Heights are from the valve body's deck, on the stem's axis.

- Job: air cylinder, stem guide and spring abutment of a vacuum valve.
- Body: recess 36.5 mm across; a disc in it, top at −2, must take the whole clamping force. Four M3 × 30 screws on a 32 mm square, heads at +23.
- Stem: 6.92 mm, strokes 5.2 mm, O-ring 7 × 1.5.
- Piston: 31.8 mm, underside at 9.3 when shut, 2 mm cord in a 28.5 mm groove.
- Spring: 15.5 mm outside, 11.3 inside, top end at +4.3, up to 202 N.
- Plate hub: 10.8 mm across, top at −23.5 when shut; stop it after 5.2 mm, under up to 613 N.
- Cover: 40 mm square, at +23; M2.5 screws at (9, 16) and (−9, −16), reaching 4.8 mm down.
- Air: 4 to 8 bar, M5 elbow on the −x side.
- The space round the spring must breathe.
- 1,500 a year.

One piece has to guide, seal and stop the stem, so those surfaces should share an axis. I mill the outline from 6061-T6, turn bore and guide, and anodise it for wear.

The 32 mm bore squeezes the piston's cord by 12%. Its floor is at 8.5, which keeps the piston 0.8 mm off it when shut, so the spring's force reaches the seat. The M5 port breaks into the bore just above the floor, under the piston.

A 10.8 mm boss runs down inside the spring to −18.3. It guides the stem in a 7 mm hole and stops the hub: 613 N on about 43 mm² is 14 MPa. The stem's seal groove, 9.5 mm across, gives 14% squeeze.

The square block starts 0.2 mm above the deck while the spigot reaches −2, so the screws clamp the disc. A 1.5 mm slot across the spigot lets the spring's space breathe.

CAD program (FreeCAD, mm):

```python
"""Cylinder."""

import FreeCAD as App
import Part
from FreeCAD import Vector
from math import radians, tan

WIDTH, CORNER_R, EDGE = 40, 3, 0.3
CHAMBER_DEPTH = 37.5
DRILL_POINT = 140
RECESS_D = 36.5
THIN_GROOVE_W = 2
M5 = 5
M5_CORE = 4.2
M3_CLEAR = 3.4
M2_5 = 2.5
M2_5_CORE = 2.05
BOLT_SQUARE = 32
COVER_SCREWS = [(side * 9, side * BOLT_SQUARE / 2) for side in (1, -1)]
COVER_TAP = 6
COVER_DRILL = 7.5
CYLINDER_H, DECK_GAP, PORT_Y, PORT_Z = 23, 0.2, 10, 7.5
VENT_W, VENT_DEPTH, VENT_ANGLE = 1.5, 0.6, 215
VENT_FROM, VENT_TO = 11, 27
STROKE, CYLINDER_BORE, FLOOR, GUIDE_D, BOSS_D = 5.2, 32, 8.5, 7, 10.8  # sweeps 4 cm3
SPIGOT_D, SPIGOT_H, LEAD_IN = RECESS_D - 0.1, 2, 1
POCKET_D, POCKET_Z = 24, 4.3
STEM_GROOVE_D, STEM_SEAL_Z = 9.5, 6.5
PORT_TAP, PORT_DRILL = 6.5, 9
PLATE_H = 14
SEAT_Z = -CHAMBER_DEPTH
HUB_Z = SEAT_Z + PLATE_H
BOSS_Z = HUB_Z + STROKE
PORT_PLANE = App.Placement(Vector(-WIDTH / 2, PORT_Y, PORT_Z), App.Rotation(Vector(0, 1, 0), -90))
BOLTS = [(x, y) for x in (-BOLT_SQUARE / 2, BOLT_SQUARE / 2) for y in (-BOLT_SQUARE / 2, BOLT_SQUARE / 2)]


def rod(d, bottom, top, x=0, y=0):
    """An upright cylinder between two heights."""
    return Part.makeCylinder(d / 2, top - bottom, Vector(x, y, bottom))


def drilled(d, depth):
    """The room that a drill leaves under z = 0."""
    point = d / 2 / tan(radians(DRILL_POINT / 2))
    tip = Part.makeCone(0, d / 2, point, Vector(0, 0, -depth - point))
    return rod(d, -depth, 0).fuse(tip)


cylinder = Part.makeBox(WIDTH, WIDTH, CYLINDER_H - DECK_GAP, Vector(-WIDTH / 2, -WIDTH / 2, DECK_GAP))
cylinder = cylinder.makeFillet(CORNER_R, [e for e in cylinder.Edges if e.BoundBox.ZLength > 1])

# Spigot with its lead-in, pocket for the spring, and guide boss
cylinder = cylinder.fuse(rod(SPIGOT_D, -SPIGOT_H, SPIGOT_H)).removeSplitter()
cylinder = cylinder.makeChamfer(EDGE, [
    e for e in cylinder.Edges
    if e.CenterOfMass.z < -SPIGOT_H + 0.01 or e.CenterOfMass.z > CYLINDER_H - 0.01
])
cylinder = cylinder.cut(rod(POCKET_D, -SPIGOT_H, POCKET_Z))
boss = rod(BOSS_D, BOSS_Z, POCKET_Z)
boss = boss.makeChamfer(EDGE, [e for e in boss.Edges if e.CenterOfMass.z < BOSS_Z + 0.01])
cylinder = cylinder.fuse(boss).removeSplitter()

# Bore with a lead-in for the piston seal, stem guide and its seal groove
cylinder = cylinder.cut(rod(CYLINDER_BORE, FLOOR, CYLINDER_H))
cylinder = cylinder.cut(Part.makeCone(CYLINDER_BORE / 2, CYLINDER_BORE / 2 + EDGE, LEAD_IN,
                                      Vector(0, 0, CYLINDER_H - LEAD_IN)))
cylinder = cylinder.cut(rod(GUIDE_D, BOSS_Z - 1, CYLINDER_H))
cylinder = cylinder.cut(rod(STEM_GROOVE_D, STEM_SEAL_Z - THIN_GROOVE_W / 2, STEM_SEAL_Z + THIN_GROOVE_W / 2))
for x, y in BOLTS:
    cylinder = cylinder.cut(rod(M3_CLEAR, -1, CYLINDER_H + 1, x, y))
for x, y in COVER_SCREWS:
    cylinder = cylinder.cut(rod(M2_5, CYLINDER_H - COVER_TAP, CYLINDER_H, x, y))
    cylinder = cylinder.cut(drilled(M2_5_CORE, COVER_DRILL).translated(Vector(x, y, CYLINDER_H)))

# M5 air port, which opens under the piston
for tool in (rod(M5, -PORT_TAP, 0), drilled(M5_CORE, PORT_DRILL)):
    cylinder = cylinder.cut(tool.transformed(PORT_PLANE.toMatrix()))

# Leak-test slot, through which the space round the spring breathes
vent = Part.makeBox(VENT_TO - VENT_FROM, VENT_W, VENT_DEPTH + SPIGOT_H,
                    Vector(VENT_FROM, -VENT_W / 2, -SPIGOT_H))
cylinder = cylinder.cut(vent.rotated(Vector(0, 0, 0), Vector(0, 0, 1), VENT_ANGLE))

result = cylinder.removeSplitter()
Part.show(result)
```
